A sprung pin in the stage of a wafer load port is pushed down by a pod and so reports that one is there. Heights are from the stage's top face.

- Top of the pin: +6 mm when free, +2 under a seated pod, +1 at its hard stop.
- Stage: hole of 7.2 mm through the upper 2 mm, wider below.
- Cup screwed in from below: bore 9 mm from −4.5 to a step at −14, then 5.5 mm down to a floor at −19 with a hole of 3.2 mm.
- Spring on that floor: 5 mm across, 17 mm long when free, 15 mm when fitted, about 0.06 N/mm.
- The pin carries a steel tail, 3 × 26 mm, which runs through the floor's hole. Its tip must be 30 mm below the pin's top, to break a light beam at −25.5.
- No grease; clean room.
- 400 a year.

With no pod on the stage, the spring lifts the pin with only 0.06 × (17 − 15) = 0.12 N. Friction must stay small without grease, so the pin is turned from acetal.

The head is 7 mm across in a hole of 7.2. Below it a collar of 8.2 mm catches under the stage's 2 mm land and sets the free height of 6 mm.

The collar runs on as a skirt down to −9. It meets the cup's step at −14 after 5 mm, which leaves the top at +1. A seated pod stops at +2, so it never drives the pin onto its stop.

Inside the skirt, a seat 5.2 mm wide and 5 mm deep centres the spring. Above it a bore of 2.94 mm takes the 3 mm tail as a press fit over 6 mm. The bore goes 1 mm deeper than the tail, so the tail can be set to the 30 mm that the light beam needs. The head's rim is rounded by 2 mm.

The part in CadQuery (millimetres):

```python
"""Presence pin."""

import cadquery as cq

SENSING_D, SENSING_PROUD, PRESENCE_PROUD = 7, 10, 6
PRESSED_Z = 1  # a pin's top at its stop; the pod's pads lie 2 over the stage (SEMI E1.9)
PLUNGER_L, COLLAR_D, COLLAR_Z, SPRING_SEAT = 30, 8.2, -4, 5.2
FLAG_L = 26
FLAG_BORE = 2.94


def bore(d, start, length):
    return cq.Workplane("XY", origin=(0, 0, start)).circle(d / 2).extrude(length)


def flag_floor(proud):
    return proud - PLUNGER_L + FLAG_L + 1


proud = PRESENCE_PROUD

stop = COLLAR_Z - SENSING_PROUD + proud - PRESSED_Z
pin = (
    cq.Workplane("XZ")
    .moveTo(0, stop)
    .lineTo(COLLAR_D / 2, stop)
    .lineTo(COLLAR_D / 2, COLLAR_Z + 2)
    .lineTo(SENSING_D / 2, COLLAR_Z + 2)
    .lineTo(SENSING_D / 2, proud - 2)
    .tangentArcPoint((SENSING_D / 2 - 2, proud), relative=False)
    .lineTo(0, proud)
    .close()
    .revolve(360, (0, 0, 0), (0, 1, 0))
    .cut(bore(SPRING_SEAT, stop, COLLAR_Z - stop))
    .cut(bore(FLAG_BORE, stop, flag_floor(proud) - stop))
)

result = pin
```
